We need 600 countershafts a year for the last stage of a forearm drive. The shaft turns in oil and carries 290 Nm at peak, reversing.

From its rear end, in mm:
- 0–12: ball bearing 6005, bore 25.
- 12–13: spacer ring.
- 13–42: driving wheel, bore 25.
- 50–66: another shaft's wheel, 129 across, passes here on an axis 87 away. Stay clear of it.
- 95–123: the output wheel, 106 teeth of module 2.5, on an axis 153.75 away. The ratio is 106:17, with at most 0.06 of play.
- 129–144: roller bearing NJ205, bore 25.

The wheel and the bearings' inner rings go on from the ends.

The long gap between wheel and output mesh shapes this shaft. The passing wheel leaves 22.5 mm from the shaft's centre; at 32 mm diameter the shaft clears it by 6.5 mm and gives the driving wheel its shoulder.

The 17 teeth are cut into the shaft, 32 mm wide, so they cover the output wheel by 2 mm on each side. The necks beside them, 32 and 31 mm, lie below the 36 mm tooth root and let the hob run out.

At peak the driving wheel's seat carries 290 Nm / 12.5 mm = 23 kN. One 8 × 28 mm key would see about 390 MPa on its flank, so two stand opposite each other, at half that if they share evenly.

The steel is 16MnCr5: turned, key-seated, hobbed and case-hardened. Journals and flanks are ground last, to hold the bearing fits and the small play.

The 25 mm seats meet their shoulders at 42 and 129 mm in a radius of 0.3 mm. No grinding wheel can cut a sharp corner there, and under the reversing load it would invite cracks. The radius stays clear of the 0.4 mm chamfer in the driving wheel's bore and of the larger one on the roller bearing's ring.

The model, in build123d:

```python
"""Second shaft."""

import math
from collections import namedtuple
from build123d import *

Facing = namedtuple("Facing", "name way level spot d inner height", defaults=(0, 5))
Flat = namedtuple("Flat", "name way level low high corner height", defaults=(31.5, 5))
Bore = namedtuple("Bore", "name way level spot d depth cored", defaults=(0,))
Mouth = namedtuple("Mouth", "name way level spot d")  # the lead-in at the far end of a bore, where an O-ring enters
BackFace = namedtuple("BackFace", "name way level spot d inner width")  # the far side of a flange, faced by a disc cutter
Slot = namedtuple("Slot", "name way level spot width length depth angle")
SpotFaces = namedtuple("SpotFaces", "name way level spots d height")
Reamed = namedtuple("Reamed", "name way level spots d depth")
Tapped = namedtuple("Tapped", "name way level spots d depth fine", defaults=(0,))
Round = namedtuple("Round", "outside bore chamfer leads", defaults=((), 0.4, ()))  # steps (diameter, up to z), from z = 0
Teeth = namedtuple("Teeth", "module count start end backlash")  # backlash: this gear's half
Keyway = namedtuple("Keyway", "width top seat count", defaults=(1,))  # top and seat count from the shaft's axis
WAYS = {"+X": (1, 0, 0), "-X": (-1, 0, 0), "+Y": (0, 1, 0), "-Y": (0, -1, 0), "+Z": (0, 0, 1), "-Z": (0, 0, -1)}
PITCH = {3: 0.5, 4: 0.7, 5: 0.8, 6: 1, 8: 1.25, 10: 1.5, 12: 1.75, 16: 2, 20: 2.5}
CENTRE = (0, 0)
CUT = Mode.SUBTRACT


def polar(radius, angle, centre=CENTRE):
    return centre[0] + radius * math.cos(math.radians(angle)), centre[1] + radius * math.sin(math.radians(angle))


def heading(a, b):
    return math.degrees(math.atan2(b[1] - a[1], b[0] - a[0]))


def swung(spot, angle, centre=CENTRE):
    return polar(math.hypot(*spot[:2]), heading(CENTRE, spot) + angle, centre) + tuple(spot[2:])


def circle_of(d, count, start=0, centre=CENTRE, skip=()):
    return tuple(polar(d / 2, start + 360 * k / count, centre) for k in range(count) if k not in skip)


def both_sides(*spots):
    """The spots and their mirror images, in order round an outline."""
    return (*((u, -v, *r) for u, v, *r in spots), *spots[::-1])


def box(width, height, radius, centre=CENTRE):
    return tuple((centre[0] + u * width / 2, centre[1] + v * height / 2, radius) for u, v in ((-1, -1), (1, -1), (1, 1), (-1, 1)))


BACKLASH_4 = (0.06, 0.05, 0.03)
THROW = 0.2  # how far an eccentric step lies off the axis; this shaft has none
KEYS = {19: Keyway(6, 12.3, 6), 20: Keyway(6, 12.8, 6.5), 25: Keyway(8, 15.8, 8.5, 2), 26: Keyway(6, 16, 12, 6),
        32: Keyway(10, 19.3, 11)}  # DIN 6885 keys; 26 is the spline ISO 14 6 x 26 x 32


def off_centre(spot):
    return spot[0], spot[1] + THROW


SECOND_SHAFT_TEETH = Teeth(2.5, 17, 93, 125, BACKLASH_4[2])
SECOND_SHAFT = Round(((25.012, 42), (32, 93), (47.5, 125), (31, 129), (25.015, 144)))
# diameter and z of the corners where the ground seats meet their shoulders, and the radius that the grinding wheel leaves there
SEAT_CORNERS = SECOND_SHAFT.outside[0], (SECOND_SHAFT.outside[-1][0], SECOND_SHAFT.outside[-2][1])
CORNER_RADIUS = 0.3
KEY_SEATS = {"first": (20, 59.5, 18), "second": (25, 27, 28)}  # shaft, middle, length


def point(way, level, spot=CENTRE):
    k = "XYZ".index(way[-1])
    return (*spot[:k], level, *spot[k:])


def plane(way, level, spot=CENTRE):
    return Plane(point(way, level, spot), x_dir=(0, 1, 0) if way[1] == "X" else (1, 0, 0), z_dir=WAYS[way])


def on(way, level, spot=CENTRE, turn=0):
    return plane(way, level, spot).location * Rot(0, 0, turn)


def across(axis, level):
    """The sketch plane whose two coordinates are those of a spot."""
    return plane({"X": "+X", "Y": "-Y", "Z": "+Z"}[axis], level)


def chain(arcs):
    """A face bounded by arcs (three points) or corners (one point), with straight lines between them."""
    edges = []
    for here, after in zip(arcs, arcs[1:] + arcs[:1]):
        if len(here) == 3:
            edges.append(Edge.make_three_point_arc(*here))
        if (Vector(here[-1]) - Vector(after[0])).length > 1e-6:
            edges.append(Edge.make_line(here[-1], after[0]))
    return Face(Wire(edges))


def outline(corners, grow=0):
    """A polygon of corners (u, v) or (u, v, radius), anticlockwise, grown all round."""
    spots, arcs = [Vector(*c[:2]) for c in corners], []
    for k, corner in enumerate(corners):
        a, b = (spots[k] - spots[k - 1]).normalized(), (spots[(k + 1) % len(spots)] - spots[k]).normalized()
        tip = spots[k] + Vector(a.Y + b.Y, -a.X - b.X) * (grow / (1 + a.dot(b)))
        if len(corner) == 2:
            arcs.append((tip,))
            continue
        half = math.acos(a.dot(b)) / 2
        radius = max(corner[2] + math.copysign(1, a.cross(b).Z) * grow, 2)
        run = radius * math.tan(half)
        arcs.append((tip - a * run, tip + (b - a).normalized() * (radius / math.cos(half) - radius), tip + b * run))
    return chain(arcs)


def belt(circles, grow=0):
    """The outline of a belt laid anticlockwise round circles (u, v, radius)."""
    normals = [heading(a, b) - math.degrees(math.acos((a[2] - b[2]) / math.dist(a[:2], b[:2]))) for a, b in zip(circles, circles[1:] + circles[:1])]
    return chain([tuple(polar(c[2] + grow, normals[k - 1] + part * ((normals[k] - normals[k - 1]) % 360), c) for part in (0, 0.5, 1))
                  for k, c in enumerate(circles)])


def prism(axis, sketch, start, end, mode=Mode.ADD):
    extrude(across(axis, start) * sketch, end - start, dir=WAYS["+" + axis], mode=mode)


def spun(profile):
    """A solid about Z from a closed profile of (diameter, z) or (diameter, z, corner radius)."""
    return Solid.revolve(Plane.XZ * outline([(d / 2, *rest) for d, *rest in profile]), 360, Axis.Z)


def turned(axis, profile, spots=(CENTRE,), mode=Mode.ADD):
    add([on("+" + axis, 0, spot) * spun(profile) for spot in spots], mode=mode)


def tube(bore, outside, start, end, mode=Mode.ADD):
    turned("Z", [(bore, start), (outside, start), (outside, end), (bore, end)], mode=mode)


def pitch_of(cut):
    return cut.fine or PITCH[cut.d]


def pilot_of(cut):
    """Diameter and full depth of the hole that is drilled for a feature."""
    if isinstance(cut, Tapped):
        return round(cut.d - pitch_of(cut) + 0.01, 1), cut.depth + 2 * pitch_of(cut)
    if isinstance(cut, Reamed):
        return cut.d - (0.2 if cut.d < 13 else 0.5), cut.depth + 1
    return cut.d, cut.depth


def slot_ends(cut):
    return circle_of(cut.length - cut.width, 2, cut.angle, cut.spot)


LEAD_IN, DRILL_POINT = 0.8, 0.3
MOUTH, LEAD_SLOPE = 1, math.tan(math.radians(30))  # lead-ins for O-rings and lips


def machine(cuts):
    """Takes faces, bores and holes out of the part that is being built."""
    tools = []
    for cut in cuts:
        if isinstance(cut, Flat):
            (u0, v0), (u1, v1) = cut.low, cut.high
            sketch = outline(box(u1 - u0, v1 - v0, cut.corner, ((u0 + u1) / 2, (v0 + v1) / 2)))
            tools.append(Solid.extrude(across(cut.way[1], cut.level) * sketch, Vector(WAYS[cut.way]) * cut.height))
            continue
        if isinstance(cut, Slot):
            sketch = belt([(*end, cut.width / 2) for end in slot_ends(cut)])
            tools.append(Solid.extrude(across(cut.way[1], cut.level) * sketch, Vector(WAYS[cut.way]) * -cut.depth))
            continue
        if isinstance(cut, Facing):
            profile = [(cut.inner, 0), (cut.d, 0), (cut.d, cut.height), (cut.inner, cut.height)]
        elif isinstance(cut, BackFace):
            profile = [(cut.inner, -cut.width), (cut.d, -cut.width), (cut.d, 0), (cut.inner, 0)]
        elif isinstance(cut, SpotFaces):
            profile = [(0, 0), (cut.d, 0), (cut.d, cut.height), (0, cut.height)]
        elif isinstance(cut, Mouth):
            profile = [(0, 0), (cut.d + 2 * MOUTH, 0), (cut.d - 2 * MOUTH, 2 * MOUTH / LEAD_SLOPE), (0, 2 * MOUTH / LEAD_SLOPE)]
        elif isinstance(cut, Bore):
            profile = [(0, -cut.depth), (cut.d, -cut.depth), (cut.d, -LEAD_IN), (cut.d + 2 * LEAD_IN, 0), (0, 0)]
        else:
            d, depth = pilot_of(cut)
            mouth = [(d, 0)] if d == cut.d else [(d, -cut.depth), (cut.d, -cut.depth), (cut.d, 0)]
            profile = [(0, -depth - DRILL_POINT * d), (d, -depth), *mouth, (0, 0)]
        tools += [on(cut.way, cut.level, spot) * spun(profile) for spot in (cut.spots if "spots" in cut._fields else [cut.spot])]
    add(tools, mode=CUT)


def contour(steps, side, size, leads=()):
    """(diameter, z) along the outside (side 1) or the bore (side -1) of a round piece, with every edge chamfered."""
    points, start, cones = [], 0, {(lead.d, lead.end): (lead.drop, lead.drop / LEAD_SLOPE) for lead in leads}
    for k, (d, end) in enumerate(steps):
        before, after = (min(size, side * (d - steps[n][0]) / 2) if 0 <= n < len(steps) else size for n in (k - 1, k + 1))
        (before, run_in), (after, run_out) = cones.get((d, "-Z"), (before, before)), cones.get((d, "+Z"), (after, after))
        points += [(d - 2 * side * before, start), (d, start + run_in)] if before > 0.1 else [(d, start)]
        points += [(d, end - run_out), (d - 2 * side * after, end)] if after > 0.1 else [(d, end)]
        start = end
    return [p for k, p in enumerate(points) if k == 0 or math.dist(p, points[k - 1]) > 1e-6]


def blank(shape):
    inside = contour(shape.bore, -1, shape.chamfer) or [(0, 0), (0, shape.outside[-1][1])]
    turned("Z", contour(shape.outside, 1, shape.chamfer, shape.leads) + inside[::-1])


def hobbed(teeth):
    """Cuts 20 degree involute teeth with the root that a hob leaves; a gap lies on +X."""
    m, angle = teeth.module, math.radians(20)
    radius, tip = m * teeth.count / 2, 0.2 * m
    deep, half = 1.25 * m - tip, math.pi * m / 4 + teeth.backlash / 2

    def rolled(depth, side, slope):
        reach = depth / math.tan(slope)
        return math.hypot(radius - depth, reach), math.degrees(math.atan2(reach, radius - depth) - (reach - side) / radius)

    def involute(r):
        pressure = math.acos(radius * math.cos(angle) / r)
        return r, math.degrees(half / radius + math.tan(pressure) - pressure - math.tan(angle) + angle)

    land = half - deep * math.tan(angle) - tip / math.cos(angle)
    root = [rolled(deep + tip * math.sin(s), land + tip * math.cos(s), s) for s in map(math.radians, (90, 60, 40, 27, 20))]
    flank = [root[-1], *(involute(root[-1][0] + (radius + m - root[-1][0]) * part) for part in (0.2, 0.45, 0.7, 1))]
    edges, step = [], 360 / teeth.count
    for k in range(teeth.count):
        rising = [Vector(polar(r, k * step + a)) for r, a in root + flank[1:]]
        falling = [Vector(polar(r, (k + 1) * step - a)) for r, a in (root + flank[1:])[::-1]]
        edges += [Edge.make_spline(rising), Edge.make_line(rising[-1], falling[0]), Edge.make_spline(falling),
                  Edge.make_line(falling[-1], polar(root[0][0], (k + 1) * step + root[0][1]))]
    tube(2 * radius - 2.6 * m, 2 * radius + 4 * m, teeth.start, teeth.end, CUT)
    prism("Z", Face(Wire(edges), [Wire.make_circle(radius - 1.3 * m)]), teeth.start, teeth.end)


def key_angles(key):
    return range(0, 360, 360 // key.count)


def keyway(key, start, end, mode=CUT):
    for angle in key_angles(key):
        prism("Z", outline([swung(corner, angle) for corner in both_sides((key.seat, key.width / 2), (key.top, key.width / 2))]), start, end, mode)


def key_shape(width, middle, length):
    return belt(((0, middle - (length - width) / 2, width / 2), (0, middle + (length - width) / 2, width / 2)))


def key_seat(shaft, middle, length):
    key = KEYS[shaft]
    for angle in key_angles(key):
        extrude(Rot(0, 0, angle) * (across("X", key.seat) * key_shape(key.width, middle, length)), key.top - key.seat, dir=polar(1, angle), mode=CUT)


shape = SECOND_SHAFT
teeth = SECOND_SHAFT_TEETH
cuts = ()
keyed = False
seat = KEY_SEATS["second"]
eccentric = None

with BuildPart() as piece:
    blank(shape)
    fillet([edge for edge in piece.edges().filter_by(GeomType.CIRCLE)
            if any(math.dist((2 * edge.radius, edge.center().Z), corner) < 0.001 for corner in SEAT_CORNERS)], CORNER_RADIUS)
    if cuts:
        machine(cuts)
    if keyed:
        keyway(KEYS[shape.bore[0][0]], 0, shape.bore[-1][1])
    if seat:
        key_seat(*seat)
    if eccentric:
        d, length, inside = eccentric
        low, high = (0, d) if inside else (d, d + 2)
        turned("Z", [(low, 0), (high, 0), (high, length), (low, length)], [off_centre(CENTRE)], CUT)
    if teeth:
        hobbed(teeth)

result = piece.part
```
